- Anchors the rear end of the air cylinder that opens and shuts one row of fingers on a bag gripper.
- Datum: the cylinder's rear pin, 16 mm diameter, horizontal. The gripper's plate is flat, and its underside lies 64 mm above the pin.
- The cylinder's fork has a gap of 40.4 mm, with its floor 32 mm from the pin. It points 14 to 20° below level and rocks between the two at each stroke.
- Force: 1,870 N pushing and 1,682 N pulling, up to 400 times an hour each.
- The plate has two 9 mm holes, 36 mm apart along the cylinder and centred over the pin and the fork's gap, for M8 screws from above.
- Room along the plate: 80 mm.
- Feed dust; no lubrication planned.
- Two per gripper, 600 a year.

The push acts 64 mm below the plate, so the lug mainly has to resist tipping: 1,870 N × cos 14° × 64 mm = 116 N m. A foot 56 long puts the far screw 46 from the tipping edge and holds its load to about 2.4 kN, little for an M8. The threads are 15 deep in the aluminium.

From the foot the sides taper to an eye of 18 radius round the pin. That leaves 9 mm of metal beside the hole and stays well inside the fork's floor at 32, so the cylinder can rock freely.

The lug is 40 thick, which fills the fork with 0.2 to each side and guides the cylinder sideways. Over that width the pin would press on a bare hole with only 1,870 / (16 × 40) = 3 MPa, but it rocks up to 800 times an hour, dry and in dust, and would wear the bare aluminium oval. So the hole is 18 H7, with a lead-in at both ends, for two PTFE-lined dry bushes 16 × 18 × 15, one pressed in from each side to 1 mm below the face. They carry 1,870 / (16 × 30) = 4 MPa.

It is milled from a sawn 6061 block, pin hole included. The two threads are then drilled and tapped from the side in a jig, and the lug is anodised before its bushes go in.

The model, in CadQuery:

```python
"""Cylinder lug."""

import math
import cadquery as cq

LEAD_IN = 0.8
PITCH = {3: 0.5, 4: 0.7, 5: 0.8, 6: 1, 8: 1.25, 10: 1.5, 12: 1.75, 16: 2, 20: 2.5, 24: 3}
HAND_PLATE = (400, 500, 16)
GRIP_ANCHOR = (-127, -80)
GRIP_PIN_D = 16
LUG_BUSH = (GRIP_PIN_D, 18, 15)  # PTFE-lined; one is pressed in from each side, to 1 below the face
LUG_THICK = 40
LUG_SCREWS = [(-18, 0), (18, 0)]

hub_r = 18
half_width = 28
shoulder, shoulder_r = 50, 6
top, top_r = -HAND_PLATE[2] - GRIP_ANCHOR[1], 1

# where the slanted flanks touch the hub
angle = math.atan2(shoulder, half_width) - math.acos(hub_r / math.hypot(half_width, shoulder))
tx, tz = hub_r * math.cos(angle), hub_r * math.sin(angle)

# where the shoulder's rounding meets the flank
back = shoulder_r * math.tan(abs(angle) / 2)
sx, sz = half_width + back * math.sin(angle), shoulder - back * math.cos(angle)

body = (
    cq.Workplane("XZ", origin=(0, LUG_THICK / 2, 0))
    .moveTo(-tx, tz)
    .threePointArc((0, -hub_r), (tx, tz))
    .lineTo(sx, sz)
    .tangentArcPoint((half_width, shoulder + back), relative=False)
    .lineTo(half_width, top - top_r)
    .tangentArcPoint((half_width - top_r, top), relative=False)
    .lineTo(-half_width + top_r, top)
    .tangentArcPoint((-half_width, top - top_r), relative=False)
    .lineTo(-half_width, shoulder + back)
    .tangentArcPoint((-sx, sz), relative=False)
    .close()
    .extrude(LUG_THICK)
)

# bush bore, with a lead-in on each side
bush_r = LUG_BUSH[1] / 2
face = LUG_THICK / 2
bore = (
    cq.Workplane("XY")
    .polyline([
        (0, -face),
        (bush_r + LEAD_IN, -face),
        (bush_r, -face + LEAD_IN),
        (bush_r, face - LEAD_IN),
        (bush_r + LEAD_IN, face),
        (0, face),
    ])
    .close()
    .revolve(360, (0, 0), (0, 1))
)
body = body.cut(bore)

# tapped holes for the screws
d, depth = 8, 15
r = d / 2
core, end = r - PITCH[d] / 2, depth + 3 * PITCH[d]
tap = (
    cq.Workplane("XZ")
    .polyline([(0, 0), (r, 0), (r, -depth), (core, -depth), (core, -end), (0, -end - 0.36 * core)])
    .close()
    .revolve(360, (0, 0), (0, 1))
)
for x, y in LUG_SCREWS:
    body = body.cut(tap.translate((x, y, top)))

result = body
```
